This body carries a hydraulic motor's shaft. Depths run rearward from the mounting face.

- Machine: 82.55 mm register, 3.2 deep; two 1/2 inch bolts 106.4 apart, 27 mm washers.
- Valve block, 90° from those bolts: face 63.5 off axis; two 12 mm ports at ±18, depth 64, with 15 x 2.5 O-rings; 5/16-18 screws at ±35, ±11 about their centre.
- Bores: dirt seal 56 x 5 from -2.5; bearing 42 x 20 from 3; back-up ring 40 x 1.5 from 33.5; washer and seal 45 x 7 from 35; thrust bearing 60, seat at 43.5; bearing 68 x 20 from 88.5. Shaft: 35 mm in front.
- Rear plate, depth 112, diameter 125: O-ring 112 x 2; seven 3/8-24 bolts on a 98 mm circle, one toward the block, entering 18.7 mm.
- One port feeds the shaft cavity, the other all bolt holes.
- 155 bar; 14.9 kN forward on the thrust seat, 10.1 kN across the front bearing.
- 10,000 a year.

Pressure, threads and a complicated outside call for a ductile iron casting, GJS-600, sand-cast and then machined from both ends and the side.

The mounting bolts need spanner room close to the shaft, so I sink a pocket about 70 mm wide behind each ear. Its floor stays at least 38.5 mm from the axis, which leaves 8.3 mm of wall round the 60.3 mm cavity and 65 MPa of hoop stress at 155 bar. The ears are 13.5 mm thick under the washers.

Straight drills make the oilways. One port is drilled 47 mm deep into the cavity. The other stops at 23 mm and meets a 13 mm hole from the rear, which opens into a ring gallery 16 mm wide and 4.5 mm deep. The gallery crosses all seven bolt holes and still leaves 14 mm of bolt in the iron.

The port pad stands 1 mm above the 125 mm body, so a wide valve block can reach over it.

CAD program (CadQuery, mm):

```python
"""Housing, about Z: mounting face at z = 0, depths toward -Z, port pad toward +X."""

from math import cos, radians, sin, tan
import cadquery as cq

PILOT_D, PILOT_H, PILOT_CHAMFER = 82.53, 2.8, 0.4
MOUNT_SPAN, MOUNT_HOLE = 106.4, 13.5
FLANGE_R, FLANGE_TIP_R, FLANGE_CORNER, FLANGE_SLOPE = 49, 66, 12, 21
FLANGE_T, FLANGE_TIP_T = 16.5, 15
EAR_T, EAR_CUT_D, EAR_CUT_W, EAR_CUT_Y = 13.5, 80, 6, 79.5  # seats for 27 washers, cut from the side in place of back spot faces
RELIEF_W, RELIEF_DEPTH = 3, 0.4
STOCK, BLEND = 2.5, 3
HOUSING_R, WAIST_R, COLLAR_R, SWELL_R, NECK_R = 62.5, 56.5, 44, 41.5, 38.5
REAR_Z, BELL_Z, SWELL_Z, NECK_Z, WAIST_Z, COLLAR_Z = -112, -73, -57, -51, -43, -38
POCKET_W, POCKET_FILLET = 70, 12
PAD_TOP, PAD_W, PAD_CREST_W = 63.5, 89, 34  # the highest face on its side, so that a valve block may reach over the body
PAD_FRONT_Z, PAD_CORNER_Z, PAD_REAR_Z = -38.5, -42, -86
PORT_D, PORT_Y, PORT_Z = 12, 18, -64
PORT_DEPTHS = {-PORT_Y: 47, PORT_Y: 23}  # A into the cavity, B into the feed hole
PORT_SEAT_D = 20
PORT_SEAT_DEPTH = 1.9
PAD_THREAD = 7.94
PAD_TAP_DEPTH = 13
PAD_DRILL = 6.5
PAD_DRILL_DEPTH = 16.5
PAD_HOLES = [(y, PORT_Z + z) for y in (-35, 35) for z in (-11, 11)]
FEED_D, FEED_X = 13, 43
GALLERY_R, GALLERY_W, GALLERY_DEPTH = 46, 16, 4.5
JOURNAL_D, REAR_JOURNAL_D = 35, 60
DIRT_SEAL, DIRT_SEAL_Z = (JOURNAL_D, 56, 5), 2.5
OUTER_BEARING_Z = -3  # HK3520, packed with grease, with the two sizes below
NEEDLE_BEARING_OD = 42  # outside diameter, once pressed in
NEEDLE_BEARING_L = 20  # width
GREASE_ROOM_D, GREASE_ROOM_Z, THROAT_D, THROAT_Z = 39, OUTER_BEARING_Z - NEEDLE_BEARING_L, 35.6, -29.5
BACKUP_RING, BACKUP_RING_Z = (35.15, 40, 1.5), -33.5
BACKUP_WASHER_Z = BACKUP_RING_Z - BACKUP_RING[2]
SHAFT_SEAL = (JOURNAL_D, 45, 6)
THRUST_Z = -43.5
CAVITY_D = 60.3
INNER_BEARING, INNER_BEARING_Z = (REAR_JOURNAL_D, 68, 20), REAR_Z + 23.5
DIRT_SEAT_R = DIRT_SEAL[1] / 2
OUTER_SEAT_R, INNER_SEAT_R = (NEEDLE_BEARING_OD - 0.033) / 2, (INNER_BEARING[1] - 0.039) / 2  # the low limits of N7
SEAM = 0.5
BOLT_R = 49
BOLT_D = 9.53
BOLT_TAP_DEPTH, BOLT_DRILL, BOLT_DRILL_DEPTH = 23.5, 8.5, 27  # from the rear face
SEAL_R = 57
GROOVE_W = 3
GROOVE_DEPTH = 1.5
ROLLERS = 7
FRONT_BORE = [(DIRT_SEAT_R + 0.5, PILOT_H), (DIRT_SEAT_R, PILOT_H - 1), (DIRT_SEAT_R, DIRT_SEAL_Z - DIRT_SEAL[2]),
              (OUTER_SEAT_R + 0.3, DIRT_SEAL_Z - DIRT_SEAL[2]), (OUTER_SEAT_R, OUTER_BEARING_Z - 0.5), (OUTER_SEAT_R, GREASE_ROOM_Z),
              (GREASE_ROOM_D / 2, GREASE_ROOM_Z), (GREASE_ROOM_D / 2, THROAT_Z)]
REAR_BORE = [(INNER_SEAT_R + 0.5, REAR_Z), (INNER_SEAT_R, REAR_Z + 2), (INNER_SEAT_R, INNER_BEARING_Z),
             (CAVITY_D / 2, INNER_BEARING_Z), (CAVITY_D / 2, THRUST_Z), (SHAFT_SEAL[1] / 2 + 0.3, THRUST_Z),
             (SHAFT_SEAL[1] / 2, THRUST_Z + 0.8), (SHAFT_SEAL[1] / 2, BACKUP_WASHER_Z), (BACKUP_RING[1] / 2, BACKUP_WASHER_Z),
             (BACKUP_RING[1] / 2, BACKUP_RING_Z), (THROAT_D / 2, BACKUP_RING_Z), (THROAT_D / 2, THROAT_Z)]


def revolved(*corners):
    """A solid about Z from corners (radius, z) or (radius, z, fillet)."""
    half = cq.Sketch().polygon([c[:2] for c in (*corners, corners[0])])
    for r, z, radius in (c for c in corners if len(c) == 3):
        half = half.vertices(cq.selectors.NearestToPointSelector((r, z, 0))).fillet(radius).reset()
    return cq.Workplane("XZ").placeSketch(half).revolve(360, (0, 0, 0), (0, 1, 0))


def drilled(places, d, depth, mouth_d=None, mouth_depth=0):
    """Blind holes down from the places, with a 140 degree point, and a thread or seat at the mouth."""
    mouth = [(mouth_d / 2, 0), (mouth_d / 2, -mouth_depth)] if mouth_d else []
    hole = revolved((0, 0), *mouth, *([] if mouth_d else [(d / 2, 0)]), *([(d / 2, -mouth_depth)] if mouth_d else []),
                    (d / 2, -depth), (0, -depth - d / 2 * tan(radians(20)))).val()
    return places.eachpoint(lambda place: hole.moved(place), True)


def new_edges(body, *parts):
    """The edges of a body that none of its parts had."""
    old = cq.Compound.makeCompound([e for part in parts for e in part.edges().vals()])
    return body.edges().filter(lambda e: cq.Vertex.makeVertex(*e.positionAt(0.5).toTuple()).distance(old) > 1e-3)


def make_housing_casting():
    """The housing with its machining stock; the mould parts in the XZ plane."""
    over = 2 * STOCK

    # room for a mounting bolt and its spanner; its floor swells over the oil cavity
    section = (
        cq.Sketch()
        .polygon([(1 - POCKET_W / 2, 10), (POCKET_W / 2 - 1, 10), (POCKET_W / 2 + 1, 70), (-1 - POCKET_W / 2, 70),
                  (1 - POCKET_W / 2, 10)])
        .circle(NECK_R, mode="s")
        .vertices("<Y").fillet(POCKET_FILLET).reset()
    )
    room = (
        cq.Workplane("XY", origin=(0, 0, REAR_Z)).placeSketch(section).extrude(-REAR_Z)
        .intersect(revolved((30, over), (90, over), (90, BELL_Z - 42), (50, BELL_Z + 2, 2 * BLEND), (30, BELL_Z + 8)))
        .edges().filter(lambda e: e.Center().z < PORT_Z and e.Center().y < 69).fillet(5)
    )
    swell = revolved((0, REAR_Z), (SWELL_R, REAR_Z), (SWELL_R, SWELL_Z, BLEND), (NECK_R - 1, NECK_Z), (0, NECK_Z))
    pocket = new_edges(room.cut(swell), room, swell).fillet(BLEND)
    pockets = pocket.union(pocket.rotate((0, 0, 0), (0, 0, 1), 180))

    body = revolved((0, REAR_Z - over), (HOUSING_R, REAR_Z - over), (HOUSING_R, BELL_Z, BLEND), (WAIST_R, BELL_Z + 4, BLEND),
                    (WAIST_R, WAIST_Z, BLEND), (COLLAR_R, COLLAR_Z, BLEND), (COLLAR_R, -over), (0, -over))
    body = body.rotate((0, 0, 0), (0, 0, 1), 180)

    side = [(PAD_CREST_W / 2, PAD_FRONT_Z - 0.5), (PAD_W / 2, PAD_CORNER_Z), (PAD_W / 2, PAD_REAR_Z)]
    face = (
        cq.Sketch()
        .polygon([(0, PAD_FRONT_Z), *[(-y, z) for y, z in side], (0, PAD_REAR_Z - 1.5), *side[::-1], (0, PAD_FRONT_Z)])
        .vertices("<X or >X").fillet(BLEND).reset()
    )
    pad = cq.Workplane("YZ", origin=(PAD_TOP + over, 0, 0)).placeSketch(face).extrude(-50)
    body = new_edges(body.union(pad), body, pad).fillet(2.5)

    body = (
        new_edges(body.cut(pockets), body, pockets)
        .filter(lambda e: e.Center().z < -FLANGE_TIP_T)
        .fillet(BLEND / 2)
    )

    high, wide = FLANGE_R / cos(radians(FLANGE_SLOPE)), FLANGE_R / sin(radians(FLANGE_SLOPE))
    outline = (
        cq.Sketch()
        .polygon([(high, 0), (0, wide), (-high, 0), (0, -wide), (high, 0)])
        .vertices("<X or >X").fillet(FLANGE_R).reset()
        .circle(FLANGE_TIP_R, mode="i")
        .vertices("<Y or >Y").fillet(FLANGE_CORNER).reset()
    )
    draft = (  # draft on the flange's back
        cq.Workplane("YZ")
        .polyline([(70, over), (-70, over), (-70, -FLANGE_TIP_T), (0, -FLANGE_T), (70, -FLANGE_TIP_T)]).close()
        .extrude(HOUSING_R, both=True)
    )
    flange = cq.Workplane("XY", origin=(0, 0, over)).placeSketch(outline).extrude(-2 * FLANGE_T).intersect(draft)
    casting = new_edges(body.union(flange), body, flange).fillet(BLEND)
    return casting.union(cq.Workplane("XY").circle(PILOT_D / 2 + STOCK).extrude(PILOT_H + over))


def make_groove(plane, radius, width, depth):
    return cq.Workplane(plane).circle(radius + width / 2).circle(radius - width / 2).extrude(-depth)


pad = cq.Plane((PAD_TOP, 0, 0), (0, 1, 0), (1, 0, 0))
rear = cq.Plane((0, 0, REAR_Z), (1, 0, 0), (0, 0, -1))

housing = (
    make_housing_casting()
    .intersect(revolved(*FRONT_BORE, *REAR_BORE[::-1], (PAD_W, REAR_Z), (PAD_W, 0), (PILOT_D / 2, 0),
                        (PILOT_D / 2, PILOT_H - PILOT_CHAMFER), (PILOT_D / 2 - PILOT_CHAMFER, PILOT_H)))
    .faces("<Z").edges(cq.selectors.RadiusNthSelector(-1)).chamfer(SEAM)
    .cut(make_groove(cq.Plane.XY(), (PILOT_D + RELIEF_W) / 2, RELIEF_W, RELIEF_DEPTH))
    .cut(cq.Workplane(pad).rect(4 * PAD_W, 4 * PAD_W).extrude(4 * STOCK))
)

for y, depth in PORT_DEPTHS.items():
    housing = housing.cut(drilled(cq.Workplane(pad).pushPoints([(y, PORT_Z)]), PORT_D, depth, PORT_SEAT_D, PORT_SEAT_DEPTH))
housing = housing.cut(drilled(cq.Workplane(pad).pushPoints(PAD_HOLES), PAD_DRILL, PAD_DRILL_DEPTH, PAD_THREAD, PAD_TAP_DEPTH))

housing = (
    housing
    .cut(make_groove(rear, GALLERY_R, GALLERY_W, GALLERY_DEPTH))
    .cut(make_groove(rear, SEAL_R, GROOVE_W, GROOVE_DEPTH))
    .cut(drilled(cq.Workplane(rear).pushPoints([(FEED_X, -PORT_Y)]), FEED_D, PORT_Z - REAR_Z))
    .cut(drilled(cq.Workplane(rear).polarArray(BOLT_R, 0, 360, ROLLERS), BOLT_DRILL, BOLT_DRILL_DEPTH, BOLT_D, BOLT_TAP_DEPTH))
    .cut(cq.Workplane("XY").pushPoints([(0, -MOUNT_SPAN / 2), (0, MOUNT_SPAN / 2)]).circle(MOUNT_HOLE / 2).extrude(-FLANGE_T))
    .cut(cq.Workplane("XY", origin=(0, 0, -EAR_T - EAR_CUT_W)).pushPoints([(0, -EAR_CUT_Y), (0, EAR_CUT_Y)])
         .circle(EAR_CUT_D / 2).extrude(EAR_CUT_W))
)

result = housing
```
